- Ties the two keels of a lifter's base together at the front and carries the support legs' moment across.
- Keels: upright plates with inner faces at y ±162.3 mm from the centre line.
- Outside the keels, 60 mm wide and 120 mm high members continue the same line. Their centre is 235 mm behind the front axle and their underside rests on the floor plate.
- Worst load: 5 kN upward on one jack, 1,308 mm from the centre line.
- Ballast begins 300 mm behind the axle.
- Both ends will be closed by the keels. Outdoor use.
- 150 a year, one per machine.

The moment should pass straight through the keels, so this piece takes the section of the members outside them: S355 tube, 60 × 120 × 6 mm, standing on its narrow side. It is sawn square to 324.6 mm, which fills the gap.

At the keel's inner face the jack has a lever of 1,308 − 162 = 1,146 mm. If this tube took all of it, 5.7 kN·m over 55 cm³ would give about 105 N/mm², well below yield.

A 4 mm hole in the middle of one upright wall lets hot air out while the second end is welded shut. Its lower edge is 52 mm above the tube's inner floor, so left open it would let in water that cannot run out again. It is therefore closed with a spot of weld once the tube has cooled, before the base is washed and painted. The model below shows the tube as it goes to the welder, with the hole open. The tube ends 35 mm ahead of the ballast.

The part in build123d (millimetres):

```python
"""Cross rail. Between the keels, in line with the members outside them: it carries the support legs' moment across the base.
Drawn along x about its own middle; in the machine it lies along y."""

from build123d import *

T13 = 12.7
VENT = 4  # lets the air out of a tube that is welded shut; closed with a spot of weld once the tube has cooled, before washing and paint
RAIL = (60, 120, 6)
KEEL_Y = 175
KEEL_IN = KEEL_Y - T13


def hollow(tube, plane=Plane.XY):
    """The section of a rectangular tube, EN 10219."""
    width, height, wall = tube
    with BuildSketch(plane) as sketch:
        RectangleRounded(width, height, 2 * wall)
        RectangleRounded(width - 2 * wall, height - 2 * wall, wall, mode=Mode.SUBTRACT)
    return sketch.sketch


def holes(d, points, plane=Plane.XY, depth=None):
    with Locations(*[plane.location * Pos(*p) for p in points]):
        Hole(d / 2, depth)


with BuildPart() as p:
    extrude(hollow(RAIL, Plane.YZ), amount=KEEL_IN, both=True)
    holes(VENT, [(0, 0)], Plane.XZ.offset(RAIL[0] / 2), 2 * RAIL[2])

result = p.part
```
